This panel closes the front of a bench syringe pump and carries its touch display. In mm: x from mid-width, y forward from the rear wall, z up from the bench.

- Cover the end walls (x 111 to 112.5 each side): front edges at 45° from y 98.2, z 90 to y 172, z 16.2; behind y 94.5 they rise towards the deck.
- Deck underside, z 94.5: squeeze its 3.5 mm foam strip (219 x 4, centred on y 85.5) to 2.5.
- Floor top, z 7.5: M3 screws come up at x ±73, y 163.
- Two 80 mm aluminium angles, for side screws at y 128, z 53, join permanently behind the slope.
- Display: centre y 137.2, z 53.8; glass 105.5 x 67; M3 board holes 122 x 66 apart.
- Lamp, 5 mm: 91 right and 21 upslope of the display's centre.
- Overlay, 198 x 82 PET film, centred 3 upslope of the display's centre: glued to the slope, and sealed to the glass by foam tape round the picture.
- Wiped with 70% ethanol.
- 1,000 a year, without moulds.

With moulds excluded, I make the panel from one 1.5 mm sheet of 5052 aluminium, laser-cut, folded three times and powder-coated. The two angles can be spot-welded to it before coating.

The slope runs parallel to the end walls' edges, 0.5 mm clear of them. At its top a 16.5 mm flange reaches back under the deck at z 92. That leaves the 2.5 mm the foam needs, and the deck holds this edge down without screws. Behind its first 4 mm the flange is 2.5 mm narrower at each end, so it passes between the walls.

At the bottom an 18 mm flange turns back onto the floor. Its two 4.2 mm holes take clinch nuts, because 1.5 mm of aluminium holds too little M3 thread. Slots 1.2 mm wide part the front's lower corners from this bend, so the metal there does not tear.

The window is 107.5 x 69 mm, 1 mm clear all round the glass. The overlay and its tape keep ethanol out of that gap. Four more 4.2 mm holes take clinch standoffs for the display board.

CAD program (FreeCAD, mm):

```python
"""Front panel. x runs from its right-hand end, as the user sees it, so mid-width is x = 113; y and z are as in the brief."""

import math

import FreeCAD as App
import Part
from FreeCAD import Vector

LENGTH, DEPTH = 226, 174
FLOOR_Z = 6
WALL_Z = 92
SHEET, BEND_R, RELIEF = 1.5, 1.5, 1.2
OUTER_R = BEND_R + SHEET
SLOPE_Y, SLOPE_ANGLE = 99, 45
LIP_Z = WALL_Z - (DEPTH - SLOPE_Y) * math.tan(math.radians(SLOPE_ANGLE))
EAR_R = 3  # a relief slot parts each rounded wall corner from the bend
FRONT_LEDGE = 16.5
LEDGE_FULL = 4
LEDGE_IN = 2.5
END_X = 0.5
LAP_PLAY = 0.3  # room for two coats of powder between lapped walls
CHEEK_X = END_X + SHEET + LAP_PLAY  # the floor turns up inside each end wall
FLOOR_X = CHEEK_X + OUTER_R
TOE_Y, TOE_SCREW_Y, TOE_SCREW_X = 156, 163, (40, LENGTH - 40)  # front panel's foot flange
CLINCH_HOLE = 4.2
PANEL = App.Placement(Vector(LENGTH / 2, (SLOPE_Y + DEPTH) / 2, (WALL_Z + LIP_Z) / 2),
                      App.Rotation(Vector(1, 0, 0), -SLOPE_ANGLE) * App.Rotation(Vector(0, 0, 1), 180))
SCREEN_V = -1
GLASS = (105.5, 67)
WINDOW = (GLASS[0] + 2, GLASS[1] + 2)
SCREEN_HOLES = [(u, SCREEN_V + v) for u in (-61, 61) for v in (-33, 33)]
LAMP = (91, 20)
LAMP_D = 5

XZ = App.Rotation(Vector(1, 0, 0), 90)
YZ = App.Rotation(Vector(1, 1, 1), 120)


def bent(*corners, sheet=SHEET, radius=BEND_R):
    """Section of a bent sheet, from the corners of its outer face in clockwise order."""
    points = [Vector(x, y, 0) for x, y in corners]
    normals = [Vector(b.y - a.y, a.x - b.x, 0).normalize() for a, b in zip(points, points[1:])]
    outer = [(p.x, p.y, radius + sheet) for p in points]
    inner = []
    for p, n, m in zip(points, normals[:1] + normals, normals + normals[-1:]):
        q = p + (n + m) * (sheet / (1 + n.dot(m)))
        inner.append((q.x, q.y, radius))
    return rounded(outer[0][:2], *outer[1:-1], outer[-1][:2],
                   inner[-1][:2], *inner[-2:0:-1], inner[0][:2])


def rounded(*corners):
    """A polygon of (x, y) or (x, y, radius) corners."""
    points = [Vector(c[0], c[1], 0) for c in corners]
    arcs = []
    for i, c in enumerate(corners):
        p = points[i]
        if len(c) == 2:
            arcs.append((p,))
            continue
        back = (points[i - 1] - p).normalize()
        ahead = (points[(i + 1) % len(points)] - p).normalize()
        half = back.getAngle(ahead) / 2
        reach = c[2] / math.tan(half)
        middle = p + (back + ahead).normalize() * (c[2] / math.sin(half) - c[2])
        arcs.append((p + back * reach, middle, p + ahead * reach))
    edges = []
    for i, arc in enumerate(arcs):
        edges.append(Part.LineSegment(arcs[i - 1][-1], arc[0]).toShape())
        if len(arc) == 3:
            edges.append(Part.Arc(*arc).toShape())
    return Part.Face(Part.Wire(edges))


def ear_outline(top, bend_z):
    """A wall seen square on: its rounded corners hang beside the bottom bend."""
    half = [(0, top), (0, FLOOR_Z, EAR_R), (FLOOR_X - RELIEF, FLOOR_Z), (FLOOR_X - RELIEF, bend_z + SHEET / 2), (FLOOR_X, bend_z + SHEET / 2),
            (FLOOR_X, bend_z)]
    return rounded(*half, *[(LENGTH - c[0], *c[1:]) for c in reversed(half)])


def panel_openings():
    u, v = WINDOW[0] / 2, WINDOW[1] / 2
    openings = [rounded((-u, SCREEN_V - v, 1), (u, SCREEN_V - v, 1), (u, SCREEN_V + v, 1), (-u, SCREEN_V + v, 1))]
    for (x, y), d in [(hole, CLINCH_HOLE) for hole in SCREEN_HOLES] + [(LAMP, LAMP_D)]:
        openings.append(Part.Face(Part.Wire(Part.makeCircle(d / 2, Vector(x, y, 0)))))
    return openings


toe_z = FLOOR_Z + SHEET

section = bent((SLOPE_Y - FRONT_LEDGE, WALL_Z), (SLOPE_Y, WALL_Z), (DEPTH, LIP_Z), (DEPTH, FLOOR_Z))
section.Placement = App.Placement(Vector(0, 0, 0), YZ)
panel = section.extrude(Vector(LENGTH, 0, 0))

outline = ear_outline(WALL_Z, toe_z + OUTER_R)
outline.Placement = App.Placement(Vector(0, 0, 0), XZ)
panel = panel.common(outline.extrude(Vector(0, DEPTH, 0)))

for x in (0, LENGTH):
    panel = panel.cut(Part.makeBox(2 * LEDGE_IN, FRONT_LEDGE, 2 * SHEET,
                                   Vector(x - LEDGE_IN, SLOPE_Y - LEDGE_FULL - FRONT_LEDGE, WALL_Z - SHEET)))

toe = bent((DEPTH, toe_z + OUTER_R + 1), (DEPTH, toe_z), (TOE_Y, toe_z))
toe.Placement = App.Placement(Vector(FLOOR_X, 0, 0), YZ)
panel = panel.fuse(toe.extrude(Vector(LENGTH - 2 * FLOOR_X, 0, 0))).removeSplitter()

for opening in panel_openings():
    cutter = opening.extrude(Vector(0, 0, -SHEET))
    cutter.Placement = PANEL
    panel = panel.cut(cutter)

for x in TOE_SCREW_X:
    panel = panel.cut(Part.makeCylinder(CLINCH_HOLE / 2, SHEET, Vector(x, TOE_SCREW_Y, toe_z)))

result = panel.removeSplitter()
Part.show(result)
```
